This is the upper body of the floating cover on an 8 kg robotic mower that lives outdoors and hits trees at 0.3 m/s; 50,000 are needed a year. Measured from the ground under the rear axle's middle (x rearward, z up), it rides on four rubber posts with 14 mm balls centred at (-246, ±80, 162.5) and (24, ±80, 189), and joins a skirt at (-230, ±161, 70), (-165, ±159, 70) and (-351, ±28, 112), a rear trim at (79, 0), (66, ±88) and (14, ±125), all at z = 199.5, and a surround at (-5, ±76, 208), (-150, ±81, 185) and (-280, ±25, 156), which fills an opening from x = -316 to 54, up to 150 mm wide. It also ends the 5 mm float inside two 24 mm rings whose tops are at (-272, ±50, 144.5), and carries an 8 × 3 mm magnet at z = 139.5 in the left one.

Years of sun and a knock of ½ × 8 × 0.3² = 0.4 J call for a tough, weatherproof plastic, so I mould the shell in ASA with a 3.5 mm wall. Its sides lean 2° to 6° to leave the mould, and ten ribs stiffen the hood.

Everything else hangs from the inside. Each post socket narrows to a bead of 13.1 mm, which the 14 mm rubber ball has to squeeze past, and a shoulder above rests on the ball. So the cover presses on and pulls off without tools.

Two tubes, 14 mm across at the foot, reach into the rings and leave 5 mm all round. Four gussets brace each tube and end 2.5 mm above the ring. The left tube has an 8.2 mm seat for the magnet. Bosses with pilot holes take the screws of skirt and surround, and five flat tabs carry the trim.

The model, in CadQuery:

```python
"""Top shell."""

import math
import cadquery as cq


def tan(degrees):
    return math.tan(math.radians(degrees))


def polar(r, degrees, centre=(0, 0)):
    return centre[0] + r * math.cos(math.radians(degrees)), centre[1] + r * math.sin(math.radians(degrees))


WALL = 3.5  # large mouldings
SEAM = 0.3  # between pieces of the cover
SIDES = (-1, 1)
PILOT, CLEAR, BOSS = 3.1, 4.3, 8  # for 3.9 mm thread-forming screws
SMALL_PILOT = 2.3
SMALL_BOSS = 6.2
BELT_Z, SHELL_DRAFT, SHOULDER_R = 70, 6, 17
SHELL_PLAN = [(146, 0), (142, 55), (127, 105), (86, 137), (20, 150), (-50, 159), (-115, 165), (-180, 169), (-235, 171), (-268, 168), (-297, 159), (-323, 143), (-344, 121), (-361, 88), (-370, 45), (-372, 0)]
CROWN_X, CROWN_STEP = -440, 40
CROWN = [55, 102, 135, 155, 169, 181, 191, 200, 209, 216, 222, 226, 228, 227, 225, 222, 218, 213]  # height of the middle line, from the nose back
CREASE_PLAN = [(92, 0), (86, 48), (55, 80), (0, 92), (-60, 100), (-130, 109), (-178, 111), (-235, 101), (-284, 84), (-318, 63), (-333, 34), (-337, 0)]  # round the raised middle of the hood
CREASE_STEP, CREASE_WIDTH = 2, 7
WELL_PLAN = [(25, 0), (18, 24), (-20, 36), (-100, 40), (-180, 36), (-218, 22), (-226, 0)]
CAMBER, CAMBER_Y = 10, 135  # the hood falls so far at that distance from the middle
FLANK_Z, FLANK_DRAFT = 200, 2
FLANK_PLAN = [(71, 0), (69, 35), (63, 66), (55, 91), (42, 108), (16, 118), (-24, 126), (-74, 135.5), (-136, 143.5), (-196, 150.5), (-236, 154), (-272, 155), (-305, 152), (-360, 141), (-410, 90), (-425, 0)]
VALLEY_X, VALLEY_Z, VALLEY_RISE, VALLEY_R, LEDGE_ANGLE = -265, 100, 0.2, 9, 50  # where each flank meets its ledge
SHELL_HEM = [(-117, BELT_Z), (-114, 135), (-105, 157), (-89, 176), (-68, 188), (-35, 196)]
TAB_Z = SHELL_HEM[-1][1]
SCOOP_AT, SCOOP_TILT = (-270, 140, 150.5), (-3, -16)  # a point of the scoop's floor; its roll and pitch
SCOOP_FLOOR = [(58, 1), (44, -7), (22, -10), (-10, -12), (-38, -14), (-50, -13), (-49, -6), (-34, 3), (-14, 11), (8, 11), (34, 7)]
SCOOP_MOUTH = [(66, 0), (50, -19), (24, -25), (-10, -27), (-42, -28), (-59, -22), (-54, -3), (-35, 4.5), (-14, 12.5), (8, 12.5), (35, 8.5)]
SCOOP_DEPTH = 16
RECESS_PLAN = [(54, 0), (51, 31), (43, 48), (28, 60), (6, 67), (-35, 72), (-100, 75), (-172, 72), (-205, 67), (-222, 62), (-237, 53), (-249, 39), (-257, 27), (-267, 20.5), (-288, 15.5), (-307, 11), (-314, 7), (-316, 0)]
SURROUND_SCREWS = [(x, s * y, z) for x, y, z in ((-5, 76, 208), (-150, 81, 185), (-280, 25, 156)) for s in SIDES]
FRAME = [(86, 36), (63, 60), (47, 112)]  # (y, z) of the nose frame
SKIRT_SCREWS = [(x, s * y) for x, y in ((-230, 161), (-165, 159)) for s in SIDES]
FRAME_SCREWS = [(-351, s * 28) for s in SIDES]
TAB_ANGLES = (0, -22, 22, -80, 80)
TRIM_SCREWS = [(79, 0)] + [(x, s * y) for x, y in ((66, 88), (14, 125)) for s in SIDES]
HOOD_RIBS = [(-228, 74, 112), (-175, 82, 149), (-125, 85, 143), (-85, 85, 137), (-45, 83, 130)]  # x, and from y to y
POSTS = [(x, s * 80, z) for x, z in ((-246, 137.5), (24, 164)) for s in SIDES]
POST_HEIGHT = 32
POST_BALL = 14
BUMPS, BUMP_TUBE, BUMP_GUSSET = [(-272, s * 50) for s in SIDES], 14, (27, 147, 180)  # two tubes end the cover's float at the nose; their gussets' reach, foot and top
BUMP_AT = BUMPS[0]  # this one holds the collision magnet
MAGNET_D, MAGNET_T, MAGNET_SEAT = 8, 3, 8.2
LID_Z = 134  # the joint between tub and lid


def peg(x, y, d, z0, z1, draft=0.5):
    """A boss or core pin, d across at z0, that narrows toward z1."""
    start, way, high = cq.Vector(x, y, z0), cq.Vector(0, 0, z1 - z0), abs(z1 - z0)
    if draft:
        return cq.Solid.makeCone(d / 2, d / 2 - high * tan(draft), high, start, way)
    return cq.Solid.makeCylinder(d / 2, high, start, way)


def rib(a, b, thick, z0, z1, draft=0.5):
    """A rib from a to b, that thick at z0."""
    run, y = cq.Vector(b) - cq.Vector(a), thick / 2
    rims = [
        cq.Wire.makePolygon([(i, i - y, z), (run.Length - i, i - y, z), (run.Length - i, y - i, z), (i, y - i, z)], close=True)
        for z, i in ((z0, 0), (z1, abs(z1 - z0) * tan(draft)))
    ]
    place = cq.Location((a[0], a[1], 0), (0, 0, 1), math.degrees(math.atan2(run.y, run.x)))
    return cq.Solid.makeLoft(rims, True).moved(place)


def gusset(r, *levels):
    """A web that stands out along +x from radius r; each level is its height, reach and thickness."""
    return cq.Solid.makeLoft(
        [cq.Wire.makePolygon([(r, -t / 2, z), (reach, -t / 2, z), (reach, t / 2, z), (r, t / 2, z)], close=True) for z, reach, t in levels],
        True,
    )


def across(profile, reach=250):
    """A side view (x, z), drawn right across the mower."""
    return cq.Workplane("XZ").polyline(profile).close().extrude(reach, both=True)


def both_halves(half):
    return [(x, -y) for x, y in half] + list(half[-2:0:-1])


def loop(points):
    """A smooth closed curve through the points, in halves or quarters."""
    count = len(points)
    spots = [cq.Vector(points[k % count]) for k in range(count + 1)]

    def way(k):
        return ((spots[(k + 1) % count] - spots[(k - 1) % count]) * 8 - spots[(k + 2) % count] + spots[(k - 2) % count]) * (1 / 12)

    cuts = [count * k // 4 for k in range(5)] if count > 40 else [0, count // 2, count]
    return cq.Wire.assembleEdges([
        cq.Edge.makeSpline(spots[a:b + 1], tangents=[way(a), way(b)], parameters=list(range(b - a + 1)), scale=False)
        for a, b in zip(cuts, cuts[1:])
    ])


def skin(*bands):
    """A solid lofted band by band; each band is a list of rims and begins with the last rim of the one before."""
    faces = [face for band in bands for face in cq.Solid.makeLoft(band, len(band) == 2).Faces() if face.geomType() != "PLANE"]
    ends = [cq.Face.makeFromWires(bands[0][0]), cq.Face.makeFromWires(bands[-1][-1])]
    return cq.Solid.makeSolid(cq.Shell.makeShell(faces + ends))


def inward(points, inset):
    """The points of a clockwise outline, moved inward."""
    ways = [cq.Vector(b[1] - a[1], a[0] - b[0], 0).normalized() for a, b in zip(points[-1:] + points[:-1], points[1:] + points[:1])]
    return [(cq.Vector(p) + way * inset).toTuple() for p, way in zip(points, ways)]


def stations(plan, count=64):
    """Places at even steps round a plan, each with the way that points inward."""
    line = cq.Edge.makeSpline([cq.Vector(p) for p in both_halves(plan)], periodic=True)
    return [(line.positionAt(k / count), line.tangentAt(k / count).cross(cq.Vector(0, 0, 1))) for k in range(count)]


def ring(plan, z, inset=0, count=64):
    """A plan as a smooth closed curve at height z."""
    return loop([(p.x, p.y, z) for p in (spot + way * inset for spot, way in stations(plan, count))])


def walls(plan, z, draft, inset=0, span=(15, 250), count=64):
    """The solid that has this plan at height z and leans in by draft."""
    return cq.Solid.makeLoft([ring(plan, level, inset + (level - z) * tan(draft), count) for level in span], True)


def eased(table, x):
    """A smooth value from a table along the crown."""
    k, t = divmod((x - CROWN_X) / CROWN_STEP, 1)
    a, b, c, d = (table[min(max(int(k) + i, 0), len(table) - 1)] for i in (-1, 0, 1, 2))
    return b + t * (c - a + t * (2 * a - 5 * b + 4 * c - d + t * (3 * (b - c) + d - a))) / 2


def height(x, y, sunk=0, stepped=False):
    """Of the hood, or of the face that lies so far under it; stepped: outside the crease, which fades toward both ends."""
    slope, out = (eased(CROWN, x + 5) - eased(CROWN, x - 5)) / 10, abs(y) / CAMBER_Y
    step = CREASE_STEP * math.sin(math.pi * min(max((x + 335) / 375, 0), 1) ** 0.7) ** 2
    return eased(CROWN, x) - CAMBER * out ** 2.5 - stepped * step - sunk * math.hypot(1, slope, 2.5 * CAMBER / CAMBER_Y * out ** 1.5)


def dome(inset):
    """Leaning walls, a round shoulder and the cambered hood; a well closes it where the middle is cut away later."""
    radius, lean, shoulder = SHOULDER_R, math.radians(SHELL_DRAFT), []
    for spot, way in stations(SHELL_PLAN):

        def top(s):
            p = spot + way * s
            return height(p.x, p.y, stepped=True)

        s = radius
        for _ in range(6):  # the centre of the round that touches wall and hood
            slope = (top(s) - top(s - 6)) / 6
            z = top(s - 3) + 3 * slope - radius * math.hypot(1, slope)
            s = (z - BELT_Z) * tan(SHELL_DRAFT) + radius / math.cos(lean)
        turns = [lean + (math.pi / 2 - math.atan(slope) - lean) * k / 4 for k in range(5)]
        shoulder.append([spot + way * (s - (radius - inset) * math.cos(a)) + cq.Vector(0, 0, z + (radius - inset) * math.sin(a)) for a in turns])
    rounds = list(zip(*shoulder))

    def field(outer, inner, stepped):
        return [loop([(p.x, p.y, height(p.x, p.y, inset, stepped)) for p in (a + (b - a) * (k / 3) for a, b in zip(outer, inner))]) for k in range(4)]

    well = [spot for spot, _ in stations(WELL_PLAN)]
    foot, brow = [[spot + way * s for spot, way in stations(CREASE_PLAN)] for s in (-CREASE_WIDTH / 2, CREASE_WIDTH / 2)]
    outer, inner = field(rounds[-1], foot, True), field(brow, well, False)
    rims = [loop(points) for points in rounds[:-1]] + [outer[0]]
    floor = loop([(x, y, 170 - inset) for x, y, _ in inward([(p.x, p.y) for p in well], 4 - inset)])
    base = ring(SHELL_PLAN, 15 - inset, inset - (BELT_Z - 15 + inset) * tan(SHELL_DRAFT))
    return skin([base, rims[0]], rims, outer, [outer[-1], inner[0]], inner, [inner[-1], floor])


def waist(inset):
    """What the scalloped flanks leave of the shell: a ledge, a round valley, the flank and its softened brow, all round the tail."""
    rows, ledge, lean, brow = [], math.radians(LEDGE_ANGLE), math.radians(FLANK_DRAFT), max(5 - inset, 0.8)

    def wall(z):
        return inset + (z - FLANK_Z) * tan(FLANK_DRAFT)

    for spot, way in stations(FLANK_PLAN, 96):
        past = spot.x - VALLEY_X
        z, r = VALLEY_Z + VALLEY_RISE * (past + math.hypot(past, 20)) / 2 + 3, VALLEY_R + inset
        valley = [(wall(z) - r + r * math.cos(a), z - r * math.sin(a)) for a in (math.pi / 2 - ledge, (math.pi / 2 - ledge + lean) / 2, lean)]
        z = max(height(spot.x, spot.y, inset, stepped=True), 135) - brow * 0.95
        edge = [(wall(z) + brow * (1 - math.cos(a)), z + brow * math.sin(a)) for a in (0, 0.5, 1)]
        toe = (valley[0][0] - 32, valley[0][1] - 32 * math.tan(ledge))
        cut = [(toe[0], 5), toe, *valley, *edge, (edge[-1][0] + 10, edge[-1][1] + 7), (edge[-1][0] + 10, 260)]
        rows.append([spot + way * s + cq.Vector(0, 0, z) for s, z in cut])
    rims = [loop(points) for points in zip(*rows)]
    return skin(rims[0:2], rims[1:3], rims[2:5], rims[4:6], rims[5:8], rims[7:9], rims[8:10])


def scoop(inset):
    rims = [loop([(x, y, z) for x, y, _ in inward(points, -inset)]) for points, z in ((SCOOP_FLOOR, -inset), (SCOOP_MOUTH, SCOOP_DEPTH))]
    roll, pitch = SCOOP_TILT
    place = cq.Location(SCOOP_AT, (0, 1, 0), pitch) * cq.Location((0, 0, 0), (1, 0, 0), roll)
    return cq.Solid.makeLoft(rims, True).moved(place)


def shell_body(inset=0):
    hollow = scoop(inset)
    return cq.Workplane(obj=dome(inset)).intersect(waist(inset)).cut(hollow).cut(hollow.mirror("XZ"))


def under_shell():
    return across([(-450, -20), (-450, BELT_Z), *SHELL_HEM, (250, TAB_Z), (250, -20)])


def frame_block(inset=0):
    """The nose frame, as seen from the front."""
    half = [(y - inset * 1.2, z) for y, z in FRAME[:2]] + [(FRAME[2][0] - inset * 0.75, FRAME[2][1] - inset)]
    return (
        cq.Workplane("YZ", origin=(-400, 0, 0))
        .polyline([(half[0][0], 10), *half, *[(-y, z) for y, z in half[::-1]], (-half[0][0], 10)])
        .close()
        .extrude(60)
        .edges("|X")
        .edges(">Z")
        .fillet(9 - inset)
    )


def recess(inset):
    return walls(RECESS_PLAN, 200, 0.8, inset, (130, 250), 96)


sockets = [peg(x, y, POST_BALL + 4.2, z + 62, z + POST_HEIGHT - POST_BALL + 2) for x, y, z in POSTS]
reach, foot, top = BUMP_GUSSET

# fittings: they hang from the inside
bodies = [peg(x, y, BOSS + 1, BELT_Z + 60, BELT_Z) for x, y in SKIRT_SCREWS]
bodies += [peg(x, y, BOSS + 0.5, 145, FRAME[2][1]) for x, y in FRAME_SCREWS]
bodies += [peg(x, y, SMALL_BOSS + 0.3, z + 16, z) for x, y, z in SURROUND_SCREWS]
bodies += sockets
bodies += [peg(x, y, BUMP_TUBE + 0.6, top, LID_Z + WALL + 2) for x, y in BUMPS]
bodies += [
    gusset(5, (foot, BUMP_TUBE / 2 - 0.4, 1.8), (top, reach, 2.5)).moved(cq.Location((x, y, 0), (0, 0, 1), a))
    for x, y in BUMPS
    for a in range(0, 360, 90)
]
bodies += [rib((x, s * y0), (x, s * y1), 2.2, height(x, y0), height(x, y1) - 17) for x, y0, y1 in HOOD_RIBS for s in SIDES]

cores = [peg(x, y, PILOT, BELT_Z, BELT_Z + 60, 0) for x, y in SKIRT_SCREWS]
cores += [peg(x, y, PILOT, FRAME[2][1], 145, 0) for x, y in FRAME_SCREWS]
cores += [peg(x, y, SMALL_PILOT, z, z + 16, 0) for x, y, z in SURROUND_SCREWS]
for x, y, z in POSTS:  # a socket grips the post's ball behind a bead, and a shoulder rests on it
    r = POST_BALL / 2
    cores.append(
        cq.Workplane("XZ", origin=(x, y, z))
        .polyline([(0, 19), (r + 0.8, 19), (r - 0.45, 21.5), (r - 0.45, 22), (r - 0.2, 23), (r - 0.2, 26.5), (r - 1.4, 29.2), (r - 1.7, 63), (0, 63)])
        .close()
        .revolve(360, (0, 0, 0), (0, 1, 0))
        .val()
    )
cores.append(peg(*BUMP_AT, MAGNET_SEAT, LID_Z, LID_Z + WALL + 2 + MAGNET_T, 0))
cores += [peg(x, y, MAGNET_D - 1.2, LID_Z, top + 1) for x, y in BUMPS]

fittings = cq.Workplane().newObject(bodies).combine().cut(cq.Workplane().newObject(cores))

below = under_shell()
for socket in sockets:  # the rear sockets hang below the hem
    below = below.cut(socket)

shell = (
    shell_body()
    .cut(below)
    .cut(recess(0))
    .cut(frame_block(-SEAM))
    .cut(shell_body(WALL).cut(fittings))
)
for at, a in zip(TRIM_SCREWS, TAB_ANGLES):
    tab = rib(polar(-10, a, at), polar(5, a, at), 12, TAB_Z, TAB_Z + WALL, 2)
    shell = shell.union(cq.Workplane(obj=tab).cut(peg(*at, CLEAR, TAB_Z, TAB_Z + WALL, 0)))

result = shell
```
